- A drone's wing has an upper and a lower skin, 0.7 mm thick, that meet edge to edge along the leading edge. This piece backs that seam on the inner part of the left wing and lets both skins be glued.
- Datum: x outboard from the aircraft's centre, y forward.
- Leading edge, outside: (240, 352), (265, 320), (290, 288), (315, 260), (345, 237), (380, 220), (420, 206), then straight to (700, 114).
- Skins' section, outside, as x: trailing edge's y, greatest height above and below the chord plane. 240: -400, 61, 24; 265: -335, 51, 22; 290: -244, 42, 21; 315: -188, 35, 20; 345: -161, 30, 19; 380: -154, 27, 18; 420: -157, 26.1, 17.4; then straight to 700: -185, 21.5, 14.4. The program's `foil` gives the curve.
- A further strip carries on from x 700. The pod's flank ends the leading edge near x 235.
- Ribs and foam core stop 12.5 mm behind the leading edge.
- Load: ram pressure of about 460 Pa, and knocks in handling.
- 60 a year.

The leading edge curves in plan and its section changes all the way from the root fairing to x 420, so no bought profile fits. Printed in PA12 powder, the strip follows the skins exactly and needs no tool.

It is a channel, open to the rear. Each side laps its skin by 12 mm, which is all the room that ribs and core leave. The wall is about 1.1 mm along the sides, thicker at the very front, and thicker at the two rear edges, where a thin lip would break in handling. Toward x 250, where the leading edge sweeps most, the lower side thins to about 0.7 mm, near the least that powder printing makes soundly, and the upper rear edge is about 0.95 mm, no thicker than the sides. A solid nose would add mass and no glue area.

The outside lies 0.15 mm under the skins for the glue. Inboard of x 420, where the skins curve both ways and fit less exactly, it lies 0.25 mm under them. The strip runs from x 250 to 699.8, which leaves 0.2 mm to its neighbour and about 4 mm to the flank. Started at x 280, it would leave about 73 mm of the seam held only edge to edge at the wing's open root, where a knock in handling can split it. Inboard of x 250 the last stretch, beside the flank, still has no backing. That is about 24 mm, and a hard knock there can still split it.

CAD program (FreeCAD, mm):

```python
"""Inner nose strip left. x points toward the right wing, so outboard is -x here: the right strip is built first, then mirrored. z = 0 is the wing's chord plane."""

import FreeCAD as App
import Part
from FreeCAD import Vector
from math import hypot, sqrt

BOND = 0.15
WING_WALL = 0.7
WING_EDGE = 0.5
PANEL_X, FAIRING_END, TIP_X = 420, 500, 1240
PANEL_LEAD, PANEL_TRAIL = (206, -64), (-157, -240)  # at PANEL_X and TIP_X
CROWN, KEEL = 0.072, 0.048  # height above and below the chord, as shares of it
FAIRING_ROWS = [  # x, leading edge, trailing edge, height above and below the chord
    (205, 392, -430, 76, 27),
    (240, 352, -400, 61, 24),
    (265, 320, -335, 51, 22),
    (290, 288, -244, 42, 21),
    (315, 260, -188, 35, 20),
    (345, 237, -161, 30, 19),
    (380, 220, -154, 27, 18),
]
NOSE_STRIP, STRIP_WALL, NOSE_STRIP_XS = 12, 1.1, (250, 699.8)  # both skins lap it by this much


def fair(rows):
    """The natural cubic spline through rows, as a function of their first column."""
    at, n = [r[0] for r in rows], len(rows)
    h = [b - a for a, b in zip(at, at[1:])]
    columns = []
    for v in list(zip(*rows))[1:]:
        pivot, load, bend = [1] * n, [0] * n, [0] * n
        for i in range(1, n - 1):
            carry = h[i - 1] / pivot[i - 1] if i > 1 else 0
            pivot[i] = 2 * (h[i - 1] + h[i]) - carry * h[i - 1]
            load[i] = 6 * ((v[i + 1] - v[i]) / h[i] - (v[i] - v[i - 1]) / h[i - 1]) - carry * load[i - 1]
        for i in range(n - 2, 0, -1):
            bend[i] = (load[i] - h[i] * bend[i + 1]) / pivot[i]
        columns.append((v, bend))

    def value(s):
        i = min(max(sum(x <= s for x in at) - 1, 0), n - 2)
        a, b = (at[i + 1] - s) / h[i], (s - at[i]) / h[i]
        return [a * v[i] + b * v[i + 1] + ((a**3 - a) * m[i] + (b**3 - b) * m[i + 1]) * h[i] ** 2 / 6 for v, m in columns]

    return value


def steps(a, b, count):
    return [a + (b - a) * k / count for k in range(count + 1)]


def root_of(f, a, b):
    """Where f changes its sign between a and b."""
    rising = f(a) < 0
    for _ in range(26):
        a, b = ((a + b) / 2, b) if (f((a + b) / 2) < 0) == rising else (a, (a + b) / 2)
    return a


def along_panel(x, ends):
    return ends[0] + (ends[1] - ends[0]) * (x - PANEL_X) / (TIP_X - PANEL_X)


def chord_row(lead, trail):
    return lead, trail, CROWN * (lead - trail), KEEL * (lead - trail)


def panel_row(x):
    return chord_row(along_panel(x, PANEL_LEAD), along_panel(x, PANEL_TRAIL))


fairing_row = fair([*FAIRING_ROWS, *((x, *panel_row(x)) for x in steps(PANEL_X, FAIRING_END, 2))])


def wing_row(x):
    return fairing_row(x) if x < FAIRING_END else panel_row(x)


def foil(row, u, side):
    """y and z on the upper (1) or lower (-1) side; u runs from 0 at the leading edge to 1. The fuller underside gives reflex."""
    lead, trail, above, below = row
    height, taper = (above, 1.15) if side > 0 else (below, 1.0)
    peak = 0.5 / (0.5 + taper)
    fullness = u * max(1 - u * u, 0) ** taper / (sqrt(peak) * (1 - peak) ** taper)
    return lead - (lead - trail) * u * u, side * (height * fullness + WING_EDGE * u * u)


def wing_point(x, u, side, depth):
    """A point of the wing at x, that far under its skin."""
    here, before, out = (Vector(x, *foil(wing_row(s), v, side)) for s, v in ((x, u), (x, u - 0.0001), (x + 1, u)))
    inward = Vector(side, 0, 0).cross(here - before).normalize() if u else Vector(0, -1, 0)
    return here + inward * (depth * hypot(1, inward.dot(out - here)))


def foil_edge(points):
    """A spline through points that leaves the leading edge upright."""
    n = len(points)
    last = (points[-1] - points[-2]) * 1.5 - (points[-2] - points[-3]) * 0.5

    # tangents at the points, for a curvature without jumps
    share, tangents = [0.0], [Vector(0, 0, points[1].z - points[0].z)]
    for i in range(1, n - 1):
        share.append(1 / (4 - share[-1]))
        tangents.append(((points[i + 1] - points[i - 1]) * 3 - tangents[-1]) * share[-1])
    tangents.append(last)
    for i in range(n - 2, 0, -1):
        tangents[i] = tangents[i] - tangents[i + 1] * share[i]

    after = [p + t * (1 / 3) for p, t in zip(points, tangents)]
    before = [p - t * (1 / 3) for p, t in zip(points, tangents)]
    inner = [after[i] * 2 - before[i + 1] for i in range(1, n - 1)]
    poles = [points[0], after[0], *inner, before[-1], points[-1]]
    curve = Part.BSplineCurve()
    curve.buildFromPolesMultsKnots(poles, [4] + [1] * (n - 2) + [4], [float(k) for k in range(n)], False, 3)
    return curve


def wing_edge(x, side, depth):
    """One side of the airfoil at x. Under the skin it ends where it meets the chord plane."""
    end = root_of(lambda u: wing_point(x, u, side, depth).z, 0.6, 1)
    points = [wing_point(x, u, side, depth) for u in steps(0, end, 14)]
    return foil_edge([*points[:-1], Vector(x, points[-1].y, 0)])


def nose_strip_section(x):
    lead, trail, *_ = wing_row(x)
    u, depth = sqrt(NOSE_STRIP / (lead - trail)), WING_WALL + BOND + 0.1 * (x < PANEL_X)
    upper, lower = (wing_edge(x, side, depth) for side in (1, -1))
    upper_end, lower_end = (root_of(lambda t: curve.value(t).y - lead + NOSE_STRIP, 0.0, 7.0) for curve in (upper, lower))
    top, bottom = upper.value(upper_end), lower.value(lower_end)
    ends = [top - Vector(0, 0, 1.5 * STRIP_WALL), bottom + Vector(0, 0, 1.2 * STRIP_WALL)]
    above, below = (wing_point(x, 0.7 * u, side, depth + STRIP_WALL) for side in (1, -1))
    hollow = Part.BSplineCurve()
    hollow.interpolate(
        Points=[ends[0], above, Vector(x, lead - 3.5, 0.3), below, ends[1]],
        Parameters=[0.0, 0.3, 1.0, 1.7, 2.0],
    )
    return Part.Wire([
        upper.toShape(0.0, upper_end),
        Part.LineSegment(top, ends[0]).toShape(),
        hollow.toShape(),
        Part.LineSegment(ends[1], bottom).toShape(),
        lower.toShape(0.0, lower_end),
    ])


def nose_strip():
    """The right one: it backs the seam of the leading edge."""
    start, end = NOSE_STRIP_XS
    return Part.makeLoft([nose_strip_section(x) for x in steps(start, end, 24)], True, False, False, 8)


part = nose_strip()

result = part.mirror(Vector(0, 0, 0), Vector(1, 0, 0))
Part.show(result)
```
